Design the rear cap of a servo motor: it shields the encoder from knocks, dust and splashes, and carries the encoder cable's outlet on top. Zero is the rear shield's back face, and distances run rearward along the shaft axis.

The shield is 59.6 mm round, with 39 mm wide flats above and below, out to +29.3 and −30 mm. It has a spigot 49.5 mm across and 2.5 mm long, and M3 threads at x ±15.5, y ±26. A soft 1 mm gasket between the two must end up 0.8 mm thick every time.

The encoder is 35 mm across and ends at 20 mm, its socket at 23 mm, and its wire loop at 26 mm. The outlet's foot is 25 × 13.6 mm, centred at 19 mm. It needs a 6 mm hole for the wires and two M2.5 screws that enter 3.7 mm, at x +9.5, 4 mm forward, and x −9.5, 4 mm rearward. Stay within 35 mm. We build 20,000 a year.

A closed cup with a flange suits die casting, and A380 with 2 mm walls withstands knocks. Paint protects the outside. The cup is 52.2 mm across and ends at 30 mm. Its inner floor lies at 28 mm, clear of the wire loop. Both sides have 3 degrees of draft.

The gasket's squeeze shouldn't depend on how hard someone tightens the screws. The mouth is therefore bored to 49.6 mm and 1.7 mm deep. The 2.5 mm spigot bottoms there and leaves exactly 0.8 mm. The flange is 3 mm thick, with 3.4 mm holes.

The outlet needs a flat seat on a round cup, so a pad is cast on and milled at 27.5 mm above the axis. A screw hole through the wall would leak. Two ribs inside thicken it, and about 1.55 mm of metal remains beyond each drill point. The threads are 4.5 mm deep.

The model, in build123d:

```python
"""Encoder cover. z runs forward along the shaft, and y up. The rear shield's back face, the brief's zero, is z = -85, and rearward is -z."""

from functools import cache
from math import radians, tan
from build123d import *

FRAME = 60
FLANGE_L = 9
HOUSING_L = 62
SHIELD_L = 14
MOTOR_L = 115
HOUSING_END = -FLANGE_L - HOUSING_L
SHIELD_END = HOUSING_END - SHIELD_L
FLAT_W = 39  # width of the flats above and below
TIE_X = 15.5
TIE_Y = 26
TIES = [(sx * TIE_X, sy * TIE_Y) for sx in (1, -1) for sy in (1, -1)]
STOCK = 0.5  # on the faces of castings that are machined
DRAFT_OUT, DRAFT_IN = 1.5, 3  # die castings
CLEAR = {2.5: 2.9, 3: 3.4, 4: 4.5}  # clearance holes
PITCH = {2.5: 0.45, 3: 0.5, 4: 0.7}
COVER_SPIGOT_D = 49.5
COVER_SPIGOT_L = 2.5
GASKET_SET = 0.8
COVER_Z = SHIELD_END - GASKET_SET
COVER_FLANGE, COVER_D, COVER_R = 3, 52.2, 5
COVER_BORE, COVER_WALL, COVER_RIB_W, COVER_RIB_Y = COVER_SPIGOT_D + 0.1, 2, 4.6, 19.6
COVER_PAD_Y = 27.5
COVER_PAD_W = 24.6
ENCODER_OUTLET_Z = -104
LEAD_HOLE = 6  # under the outlet
OUTLET_L = 13.6
OUTLET_SCREWS = [(9.5, 4), (-9.5, -4)]


def slope(degrees):
    return tan(radians(degrees))


def outline(corners):
    """A sketch through corners (x, y) or (x, y, radius)."""
    with BuildSketch(mode=Mode.PRIVATE) as sketch:
        with BuildLine():
            Polyline([c[:2] for c in corners], close=True)
        make_face()
        for radius in {c[2] for c in corners if len(c) > 2 and c[2]}:
            spots = [Vector(*c[:2]) for c in corners if c[2:] == (radius,)]
            fillet([v for v in sketch.vertices() if any((Vector(v) - s).length < 1e-4 for s in spots)], radius)
    face = sketch.sketch_local.face()
    return face if face.normal_at().Z > 0 else -face


def turned(profile):
    """The section (r, z) of a round body, to revolve about z."""
    return Plane.XZ * outline(profile)


def block(x0, x1, y0, y1, z0, z1):
    return Solid.make_box(x1 - x0, y1 - y0, z1 - z0, Plane((x0, y0, z0)))


def rod(d, length, at, along=(0, 0, 1), draft=0):
    """A cylinder, or with draft a cone that narrows, from a point along a direction."""
    plane = Plane(at, z_dir=along)
    return Solid.make_cone(d / 2, d / 2 - length * slope(draft), length, plane) if draft else Solid.make_cylinder(d / 2, length, plane)


def drilled_depth(d, depth):
    return depth + 3 * PITCH[d]


def tapped(d, depth, at, along):
    """A blind thread at its major diameter, with the tap drill's hole and point beyond it."""
    r, deep = (d - PITCH[d]) / 2, drilled_depth(d, depth)
    section = turned([(0, 0), (d / 2, 0), (d / 2, depth), (r, depth), (r, deep), (0, deep + r / slope(59))])
    return Plane(at, z_dir=along).location * Solid.revolve(section, 360, Axis.Z)


def rectangle(u, v, width, height, radius=0):
    return [(u + su * width / 2, v + sv * height / 2, radius) for su, sv in ((-1, -1), (1, -1), (1, 1), (-1, 1))]


F, E = FRAME / 2, FLAT_W / 2


@cache
def end_outline():
    """Rear shield, cover and gasket: round, with a flat above and below that takes the screws."""
    with BuildSketch() as sketch:
        Circle(F - 0.2)
        RectangleRounded(FLAT_W, FRAME, 3)
        fillet([v for v in sketch.vertices() if abs(abs(v.X) - E) < 1e-3 and abs(v.Y) < F - 4], 2)
    return sketch.sketch.face()


OUTLET_TAP = 4.5


@cache
def cover_casting():
    """Parted at its open face."""
    face, lean, outer = COVER_Z + STOCK, slope(DRAFT_IN), COVER_D / 2
    root, inner, mouth = COVER_Z - COVER_FLANGE, -MOTOR_L + COVER_WALL, outer - COVER_WALL
    with BuildPart() as part:
        extrude(Plane.XY.offset(face) * end_outline(), root - face, taper=DRAFT_OUT)
        revolve(turned([(0, root), (outer, root), (outer - (root + MOTOR_L) * lean, -MOTOR_L, COVER_R), (0, -MOTOR_L)]), Axis.Z)
        pad = rectangle(0, (COVER_PAD_Y + 1 + 19) / 2, COVER_PAD_W + 0.6, COVER_PAD_Y + 1 - 19, 1)
        extrude(Plane.XY.offset(root) * outline(pad), ENCODER_OUTLET_Z - OUTLET_L / 2 - root, taper=DRAFT_OUT)
        with BuildPart(mode=Mode.SUBTRACT):
            revolve(turned([(0, face), (mouth, face), (mouth - (face - inner) * lean, inner, COVER_R - COVER_WALL), (0, inner)]), Axis.Z)
            for x, ahead in OUTLET_SCREWS:  # ribs, in which the outlet's screw holes stay blind
                tip = ENCODER_OUTLET_Z + ahead + COVER_RIB_W / 2
                extrude(Plane.XY.offset(tip) * outline(rectangle(x, COVER_RIB_Y + 3, COVER_RIB_W, 6, 1)), inner - tip - 1, taper=-DRAFT_IN, mode=Mode.SUBTRACT)
    return part.part


COVER_PAD_FRONT, COVER_SEAT_Z = ENCODER_OUTLET_Z + OUTLET_L / 2 + 2, SHIELD_END - COVER_SPIGOT_L

with BuildPart() as part:
    add(cover_casting())
    revolve(turned([(0, COVER_Z + 1), (FRAME, COVER_Z + 1), (FRAME, COVER_Z), (COVER_BORE / 2 + 0.3, COVER_Z), (COVER_BORE / 2, COVER_Z - 0.3),
                    (COVER_BORE / 2, COVER_SEAT_Z), (0, COVER_SEAT_Z)]), Axis.Z, mode=Mode.SUBTRACT)
    add(block(-F, F, COVER_PAD_Y, FRAME, -MOTOR_L, COVER_PAD_FRONT), mode=Mode.SUBTRACT)
    with Locations(*[(x, y, COVER_Z) for x, y in TIES]):
        Hole(CLEAR[3] / 2, COVER_FLANGE + 0.01)
    add(rod(LEAD_HOLE, 7, (0, COVER_PAD_Y, ENCODER_OUTLET_Z), (0, -1, 0)), mode=Mode.SUBTRACT)
    for x, ahead in OUTLET_SCREWS:
        add(tapped(2.5, OUTLET_TAP, (x, COVER_PAD_Y, ENCODER_OUTLET_Z + ahead), (0, -1, 0)), mode=Mode.SUBTRACT)

result = part.part
```
